A rubber scraper under a robot vacuum guides dirt to the air inlet; it has to be clamped to the floor plate from above along its whole length, and tightly enough that little air leaks past it. Take the plate's upper face as z = 0 and the middle of the blade as the origin, y forward, in mm. The blade runs straight to x ±19, then 27 further on each side at 45 degrees forward. It hangs through a slit 1.7 wide in the plate. Its flange is 1.2 thick, runs 2 past the blade's ends and lies on the plate from 0.9 ahead of the blade's line to 10.5 behind it. Three screw bosses for 2.2 mm tapping screws pass through the flange and end at z 6, at (0, -4.8) and (±31.9, 6.2). The inlet's wall begins 1.5 ahead of the blade's line. 200,000 a year, in dust and damp.

Three screws must press evenly on a flange nearly 100 mm long, so the strip has to be stiff. It is a 1.5 mm ABS plate in the flange's outline, with two ribs underneath.

The plate lies on the bosses at 6 mm, and the ribs reach down to 0.95 mm. When the screws are tight, a rib with plate beneath it has squeezed the 1.2 mm rubber by 0.25 mm, or 21%. The bosses set this squeeze and not the screwdriver.

One rib stands right over the blade, where the slit in the plate would leak. A rib 1.3 mm thick wouldn't seal there: its foot would be 1.2 mm wide and the slit is 1.7 mm, so it would only push the blade down. This rib is therefore 2.6 mm thick. Ahead of the slit, a flange that reaches 0.9 mm covers just 0.05 mm of plate, too little to seal, so the scraper's designer is asked to let it reach 1.3 mm ahead of the blade's line, and the strip is drawn to match. With that flange the rib squeezes 0.4 mm of rubber on each side of the slit, and 0.2 mm stays free to the inlet's wall. A groove 1 mm wide and 5 mm deep cores this rib out from above and leaves walls of 0.8 mm, since a solid rib so much thicker than the plate would shrink more than it and bow the strip. The other rib is 1.3 mm thick and runs 9.6 mm behind the blade, where it has plate beneath it, and the screws sit midway between the two. Both ribs are 5 mm tall and follow the bends, which stiffens the strip between its screws. Everything draws one way, so a plain two-part mould does.

CAD program (OpenSCAD, mm):

```openscad
// Inlet strip, placed as in the robot: z = 0 is the ground, the plate's upper face
// is at z = 8.5 (FLOOR), and the blade's middle at y = -1.4 (SCRAPER_Y).

$fn = 96;

THIN = 1.5;
DRAFT = 0.6;
SCREW_HOLE = 2.4;
BASE_Z = 7;
FLOOR = BASE_Z + THIN;                     // inside of the base
CLAMP_W = 11.8;
SCRAPER_Y = -1.4;
SCRAPER_T = 1.2;
KNEE_X = 19;
WING_L = 27;
WING_ANGLE = 45;                           // its wings lead the dirt to the nozzle
CLAMP_BACK = 4.8;                          // the clamp's screws stand so far behind the blade
CLAMP_Z = 14.5;
EPS = 0.01;

function slope(height, angle = DRAFT) = height * tan(angle);

function polar(radius, angle, centre = [0, 0]) =
    centre + radius * [cos(angle), sin(angle)];

WING_MIDDLE = polar(WING_L / 2, WING_ANGLE, [KNEE_X, SCRAPER_Y]);
WING_SCREW = polar(CLAMP_BACK, WING_ANGLE - 90, WING_MIDDLE);
CLAMP_SCREWS = [[-WING_SCREW.x, WING_SCREW.y], [0, SCRAPER_Y - CLAMP_BACK], WING_SCREW];

function knee(ahead) = [KNEE_X - slope(ahead, WING_ANGLE / 2), SCRAPER_Y + ahead];

function tip(ahead, past) =
    polar(ahead, WING_ANGLE + 90, polar(WING_L + past, WING_ANGLE, [KNEE_X, SCRAPER_Y]));

// A band along the scraper's blade, between two distances ahead of it; it runs past the wings' tips.
function chevron(front, back, past = 0) =
    let (half = [knee(back), tip(back, past), tip(front, past), knee(front)])
    concat(half, [for (i = [3:-1:0]) [-half[i].x, half[i].y]]);

// The scraper's flange, and the strip over it.
module clamp_plan() {
    front = SCRAPER_T / 2 + 0.7;   // covers 0.45 of the plate ahead of the slit
    polygon(chevron(front, front - CLAMP_W, 2));
}

// A chevron with its full size at z0, narrowing by the draft down to z1.
module rib(front, back, past, z0, z1) {
    s = slope(z0 - z1);
    low = chevron(front - s, back + s, past - s);
    high = chevron(front, back, past);
    n = len(low);
    polyhedron(
        points = concat([for (p = low) [p.x, p.y, z1]], [for (p = high) [p.x, p.y, z0]]),
        faces = concat(
            [[for (i = [0:n - 1]) i], [for (i = [n - 1:-1:0]) n + i]],
            [for (i = [0:n - 1]) [i, n + i, n + (i + 1) % n]],
            [for (i = [0:n - 1]) [i, n + (i + 1) % n, (i + 1) % n]]
        )
    );
}

module inlet_strip() {
    foot = FLOOR + SCRAPER_T - 0.25;   // squeezes the scraper's flange by 21% where there is plate beneath it
    difference() {
        union() {
            translate([0, 0, CLAMP_Z])
                linear_extrude(THIN)
                    clamp_plan();
            // The rib over the blade is wide enough to press on both sides of the slit, and cored out from above
            for (r = [[0, 1.3], [-2 * CLAMP_BACK, 0.65]])
                rib(r[0] + r[1], r[0] - r[1], 1, CLAMP_Z, foot);
        }
        rib(0.5, -0.5, 0, CLAMP_Z + THIN + EPS, CLAMP_Z + THIN - 5);
        for (p = CLAMP_SCREWS)
            translate([p.x, p.y, CLAMP_Z - EPS])
                cylinder(d = SCREW_HOLE, h = THIN + 2 * EPS);
    }
}

inlet_strip();
```
